Background: a spraying drone stands on four tube legs. This part fixes the right rear and the left front leg under the hub. Datum: the point where the leg's axis meets the plate's underside; x outward, z up.

- The leg is a 20 mm tube that leans outward by 15 degrees in the x-z plane. Its top end lies 7.2 mm down the axis.
- A 4.2 mm cross hole in the leg, along y, lies 38 mm down the axis.
- Two M4 bolts come down through the plate at (15.9, 15.9) and (-15.9, -15.9), and reach 6 mm below it.
- On a hard landing on one side the foot, 123 mm outboard, is pushed up with 440 N.
- A leg must come off without opening the hub.
- Spray and daily rinsing.
- 600 a year.

The foot's push tries to tip the socket about its outer edge: 440 N x 107 mm over 32 mm gives about 1.5 kN in the inner bolt, which an M4 carries. I mill the part from one piece of 6061, so that the 15 degree lean lies in the metal and not in a joint.

The flange is a 32 mm round with an ear for each bolt. Its underside is square to the leg, so it is thinner outboard. The outer thread is still 6.1 mm long, enough for the 6 mm of bolt.

Below it a 27 mm barrel runs to 52 mm down the axis. Its 20.1 mm bore holds the leg over 45 mm and stops its end. Two flats, 24 mm apart, seat the head and nut of an M4 cross bolt. Taking that bolt out frees the leg, while the socket stays on the hub.

The model, in build123d:

```python
"""Mirrored leg socket."""

import math
from build123d import *

ARM_Z = 507
CORE = {3: 2.5, 4: 3.3, 5: 4.2, 6: 5.0}
LEAD_IN = 0.4
HUB_GAP, PLATE_T = 50, 2
LOWER_TOP = ARM_Z - HUB_GAP / 2
HUB_BOTTOM = LOWER_TOP - PLATE_T
CLAMP_SPAN = 45
LEAN = 15
LEG_TUBE = 20
LEG_LENGTH = 458
SLEEVE_D = 42
SKID_Z = SLEEVE_D / 2
SIN, COS = math.sin(math.radians(LEAN)), math.cos(math.radians(LEAN))
LEG_SEAT = (HUB_BOTTOM - SKID_Z) / COS - LEG_TUBE / 2 - LEG_LENGTH  # of the leg's top, along it from the hub
LEG_FLANGE, LEG_FLANGE_D, LEG_EAR_D = 10, 32, 12
LEG_BARREL, LEG_FLATS, LEG_MOUTH, LEG_BOLT, LEG_HOLE, LEG_PLAY = 27, 24, 52, 38, 4.2, 0.1
Y = Vector(0, 1, 0)
Z = Vector(0, 0, 1)
ON_BASE = (Align.CENTER, Align.CENTER, Align.MIN)


def tan(degrees):
    return math.tan(math.radians(degrees))


def circle_of(r, count, start=0):
    return [(r * math.cos(a), r * math.sin(a)) for k in range(count) for a in [math.radians(start + 360 * k / count)]]


def boss(d, at, along, length, draft=0, mode=Mode.ADD):
    """A round boss from a point along a direction; with draft it narrows that way."""
    with Locations(Plane(at, z_dir=along)):
        if draft:
            Cone(d / 2, d / 2 - length * tan(draft), length, align=ON_BASE, mode=mode)
        else:
            Cylinder(d / 2, length, align=ON_BASE, mode=mode)


def hole(d, at, along, depth, draft=0):
    boss(d, at, along, depth, draft, Mode.SUBTRACT)


def tapped(d, at, along, thread, drilled=0):
    hole(d, at, along, thread)
    if drilled:
        hole(CORE[d], at, along, drilled)


def lead_in(d, at, along, size=LEAD_IN):
    hole(d + 2 * size, at, along, size + 0.1, 45)


def leg_flange(grown=0):
    """The leg socket's outline on the lower plate, its ears along X."""
    middle, ear, reach = LEG_FLANGE_D / 2 + grown, LEG_EAR_D / 2 + grown, CLAMP_SPAN / 2
    c = (middle - ear) / reach
    s = math.sqrt(1 - c * c)
    quarter = [(middle * c, middle * s), (reach + ear * c, ear * s)]
    with BuildSketch() as sketch:
        Circle(middle)
        with Locations((reach, 0), (-reach, 0)):
            Circle(ear)
        Polygon(*[(x, -y) for x, y in quarter], *quarter[::-1], *[(-x, y) for x, y in quarter], *[(-x, -y) for x, y in quarter[::-1]], align=None)
    return sketch.sketch


LEG_DOWN = Vector(SIN, 0, -COS)
LEG_SOCKET_SCREWS = circle_of(CLAMP_SPAN / 2, 2, 135)


def make_leg_socket():
    """Right front and left rear; origin on the leg's axis under the lower plate."""
    with BuildPart() as part:
        extrude(Rot(0, 0, 135) * leg_flange(), 2 * LEG_FLANGE, -Z)
        split(bisect_by=Plane(LEG_DOWN * LEG_FLANGE, z_dir=LEG_DOWN), keep=Keep.BOTTOM)
        with BuildSketch(Plane(LEG_DOWN * LEG_FLANGE, Y, LEG_DOWN)):
            Circle(LEG_BARREL / 2)
            Rectangle(LEG_FLATS, LEG_BARREL + 1, mode=Mode.INTERSECT)
        extrude(amount=LEG_MOUTH - LEG_FLANGE)
        hole(LEG_TUBE + LEG_PLAY, LEG_DOWN * LEG_MOUTH, -LEG_DOWN, LEG_MOUTH - LEG_SEAT)
        lead_in(LEG_TUBE + LEG_PLAY, LEG_DOWN * LEG_MOUTH, -LEG_DOWN)
        hole(LEG_HOLE, LEG_DOWN * LEG_BOLT - Y * LEG_BARREL, Y, 2 * LEG_BARREL)
        for at in LEG_SOCKET_SCREWS:
            tapped(4, at, -Z, 2 * LEG_FLANGE)
    return part.part


with BuildPart() as part:
    add(mirror(make_leg_socket(), Plane.XZ, mode=Mode.PRIVATE))

result = part.part
```
